A walking robot's knee turns in a fork, and this is the fork's undriven side. Measure from the knee axis and from the plane of the cheek's inner face. A 10 × 15 × 4 mm ball bearing on the shin's drive stands out 4 mm from that plane; the driven side already fixes the fork along the axis. The fork's root block has its side in the same plane, 39 to 47 mm above the axis and 38 mm wide. Its M3 threads lie 42.5 mm up, at −8, 0 and 8 mm across, with 3 mm dowels at ±15 mm. A cover needs an M2 thread in the outer face, 5 mm out from the inner face's plane and 23 mm up, and one in the front edge, 2.5 mm out from that plane, 38 mm up and 19 mm from the centreline. Expect 300 N at the bearing in any direction across the axis. Build 300 a year for dry indoor use.

I make this a flat plate, 5 mm thick and 38 mm wide, round about the knee and square at the root. It is milled from 6061-T6 and anodised. The seating face, bearing seat and outline are cut in one holding, which keeps the bearing square to the root.

The driven side fixes the fork along the axis, so the bearing's outer ring must be free here. Its seat is 15.01 mm in diameter and 4.3 mm deep, with 0.3 mm to float. A 13 mm hole leaves a thin lip behind it.

Three countersunk M3 screws hold the root. One dowel has a round hole and the other a 3.5 mm slot, so small errors in spacing don't stop assembly. With 300 N across the plate, the section through the edge threads sees 300 × 38 / 895 = 13 MPa. Both edges are threaded.

The part in build123d (millimetres):

```python
"""Knee idler cheek. x points up from the knee axis and y backward; z = 0 is the inner face, and z points outward."""

import math
from typing import NamedTuple
from build123d import *

THIGH = 139
PITCH = {2: 0.4, 2.5: 0.45, 3: 0.5, 4: 0.7}
CLEAR = {2: 2.4, 2.5: 2.9, 3: 3.4, 4: 4.5}
COUNTERBORE = {2: 4.3, 2.5: 5, 3: 6, 4: 8}
SINK = 2.24
LEAD_IN = 0.4
SLIP, FLOAT = 0.01, 0.3  # an idler bearing's outer ring slides in its seat (G7), and has room along the axis
DOWEL = 3
DOWEL_SLOT = 3.5  # where two dowels share a seam, the second stands in a slot of this length


class Module(NamedTuple):
    """A planetary servo module. Its front face is z = 0, its output points to +z, its flat sides face y and its sockets x."""

    name: str
    side: float
    length: float
    corner: float  # radius that trims the square's corners
    stand: float  # of the output over the front face
    gear_length: float
    rib: float  # where the barrel ends and the corner ribs begin
    flute: float
    tie: float  # x and y of the four screws through the case
    screw: float
    thread: float
    inset: float  # of the side holes from each end
    across: float  # of the side holes from the middle
    face_hole: tuple
    clock: tuple  # x and y of the pin across the split
    journal: float  # bore of the output bearing
    ring: float  # outside of the ring gear
    tooth: float  # module of the gears
    first_planet: int  # teeth
    pin: float
    rotor: float
    rod: float  # length of the output encoder's rod
    bolt_circle: float
    idler: tuple  # bore, outside and width of the idler bearing
    ratio: int
    rated: float
    peak: float
    speed: float


LEG = Module("Leg", 50, 45, 33, 2.5, 19.5, 16.8, 3.2, 19.5, 3, 6, 6.5, 14.5, (21.5, 14), (13.5, -22), 30, 43, 0.6, 24, 4, 44, 35, 23, (10, 15, 4), 36, 4, 16, 360)
SPIGOT = 10
OUTPUT_BOLTS = 6
SUN_TEETH = 12
PLANET_TEETH = 24
PIN_STAND = 2
LEG_CHEEK, LEG_CHEEK_HALF = 5, 19
YAW_DROP = 89.5  # hip axis to the front face of the thigh's yaw module
KNEE_REACH = THIGH - YAW_DROP - LEG.stand
KNEE_ROOT = 4.5
KNEE_ROOT_HOLES = (-8, 0, 8)
KNEE_DOWELS = (-15, 15)
KNEE_FRONT_SCREW = 38
KNEE_SIDE_SCREW = 23
UP, DOWN = (Align.CENTER, Align.CENTER, Align.MIN), (Align.CENTER, Align.CENTER, Align.MAX)
Y = Vector(0, 1, 0)
Z = Vector(0, 0, 1)
CUT = Mode.SUBTRACT


def frame(origin, z, x=None):
    """A place with its z axis, and its x axis if that matters."""
    return Location(Plane(origin=origin, x_dir=x, z_dir=z))


def turned(place, way):
    return tuple(round(v, 6) for v in (place * Pos(way)).position - place.position)


def circle_of(radius, angles):
    return [(radius * math.cos(math.radians(a)), radius * math.sin(math.radians(a))) for a in angles]


def on_top(points, z):
    return [Pos(x, y, z) for x, y in points]


def beneath(points, z):
    return [frame((x, y, z), -Z) for x, y in points]


def disc(d, z0, z1, mode=Mode.ADD):
    with Locations((0, 0, min(z0, z1))):
        Cylinder(d / 2, abs(z1 - z0), align=UP, mode=mode)


def drilled(places, d, depth):
    with Locations(*places):
        Cylinder(d / 2, depth, align=DOWN, mode=CUT)


def tapped(places, d, depth):
    """Blind threads, with the tap drill's run-out under them."""
    drilled(places, d, depth)
    drilled(places, d - PITCH[d], depth + 2 * PITCH[d])


def countersunk(places, d, depth):
    drilled(places, CLEAR[d], depth)
    with Locations(*places):
        Cone(CLEAR[d] / 2, SINK * d / 2, (SINK * d - CLEAR[d]) / 2, align=DOWN, mode=CUT)


def recessed(seats, clear, head, depth, above):
    """Screw holes under the seats of their heads, and room for the heads above."""
    drilled(seats, clear, depth)
    with Locations(*seats):
        Cylinder(head / 2, above, align=UP, mode=CUT)


def seat(place, d, depth):
    """A bore that fits, with its lead-in."""
    drilled([place], d, depth)
    with Locations(place):
        Cone(d / 2, d / 2 + LEAD_IN, LEAD_IN, align=DOWN, mode=CUT)


def dowel_pair(dowels, depth):
    """Seats for two dowels: a hole, and a slot that points at it."""
    hole, slot = dowels
    along = (slot.position - hole.position).normalized()
    drilled([hole], DOWEL, depth)
    with BuildSketch() as outline:
        SlotOverall(DOWEL_SLOT, DOWEL)
    prism(outline.sketch, Plane(frame(slot.position, turned(slot, Z), along)), -depth, 0, CUT)


def prism(outline, plane, start, end, mode=Mode.ADD):
    """An outline in a plane, extruded from start to end along the plane's normal."""
    extrude(plane.offset(start) * outline, end - start, dir=plane.z_dir, mode=mode)


def output_holes(m):
    return circle_of(m.bolt_circle / 2, range(0, 360, 360 // OUTPUT_BOLTS))


def planet_pins(m):
    return circle_of(m.tooth * (SUN_TEETH + PLANET_TEETH) / 2, (90, 210, 330))


def output_seat(m, z0, z1, bearing=None):
    """The pilot, pin and bolt holes for a module's output that lies against z0. With bearing: counterbored down to that thickness."""
    seat(frame((0, 0, z0), -Z), SPIGOT, z1 - z0)
    drilled(beneath(planet_pins(m), z0), m.pin, PIN_STAND + 0.4)
    if bearing:
        recessed(on_top(output_holes(m), z0 + bearing), CLEAR[m.screw], COUNTERBORE[m.screw], bearing, z1 - z0)
    else:
        countersunk(on_top(output_holes(m), z1), m.screw, z1 - z0)


def idler_seat(m, z0, z1):
    """The seat of an idler bearing that goes in from z0."""
    _, outside, width = m.idler
    seat(frame((0, 0, z0), -Z), outside + SLIP, width + FLOAT)
    disc(outside - 2, z0, z1, CUT)


def cheek_outline(reach, half):
    """Round about the joint's axis, and square at its root."""
    with BuildSketch() as outline:
        Circle(half)
        Rectangle(reach, 2 * half, align=(Align.MIN, Align.CENTER))
        fillet(outline.vertices().group_by(Axis.X)[-1], 1.5)
    return outline.sketch


def knee_root_holes(across=KNEE_ROOT_HOLES):
    return [(KNEE_REACH - KNEE_ROOT, y) for y in across]


driven = False

with BuildPart() as part:
    prism(cheek_outline(KNEE_REACH, LEG_CHEEK_HALF), Plane.XY, 0, LEG_CHEEK)
    countersunk(on_top(knee_root_holes(), LEG_CHEEK), 3, LEG_CHEEK)
    dowel_pair(on_top(knee_root_holes(KNEE_DOWELS), LEG_CHEEK), LEG_CHEEK)
    drilled([Pos(KNEE_SIDE_SCREW, 0, LEG_CHEEK)], 2, LEG_CHEEK)
    tapped([frame((KNEE_FRONT_SCREW, s * LEG_CHEEK_HALF, LEG_CHEEK / 2), Y * s) for s in (-1, 1)], 2, 4.8)
    (output_seat if driven else idler_seat)(LEG, 0, LEG_CHEEK)

result = part.part
```
